Design the piece that keeps a 10.5 kg battery down in its tray when a tracked robot hits a bump. The battery's top is 170 x 270 mm. From its centre, two upright M6 rods with wing nuts stand 152 mm away along its length, and a carrying handle 15 mm wide and 120 long runs the same way over the centre. A power socket begins 35 mm to one side. Everything comes in from above through an opening of 193 x 327 mm. Allow 206 N upward; it is taken off by hand at every battery change, and 30 a year are needed.

A flat bar from rod to rod does the job, if the handle can pass through it. I make it 40 mm wide and 326 long, which keeps it 15 mm clear of the socket and lets it through the opening. The slot is 18 × 126 mm, so the bar drops over the handle without aiming.

The weak section is beside the slot, where 22 mm of width remains. If the battery pressed only at the slot's ends, each rod's 103 N would act at 89 mm: 9.2 N m. On 4.76 mm plate, with 83 mm³, that is 110 MPa, which 5052-H32 aluminium bears. The rods pass through 6.6 mm holes. It is laser-cut with 6 mm corners, needs no bending, and is powder-coated.

The model, in build123d:

```python
"""Hold-down."""

from functools import cache
from build123d import *

PLATE = 4.76
CLEAR = {3: 3.4, 4: 4.5, 5: 5.5, 6: 6.6, 8: 9, 10: 11}
ROD_Y = 152


def holes(points, d):
    with Locations(*[tuple(p[:2]) for p in points]):
        Circle(d / 2, mode=Mode.SUBTRACT)


@cache
def make_hold_down():
    with BuildPart() as part:
        with BuildSketch():
            RectangleRounded(40, 2 * ROD_Y + 22, 6)
            RectangleRounded(18, 126, 2, mode=Mode.SUBTRACT)  # for the battery's handle
            holes([(0, -ROD_Y), (0, ROD_Y)], CLEAR[6])
        extrude(amount=PLATE)
    return part.part


result = make_hold_down()
```
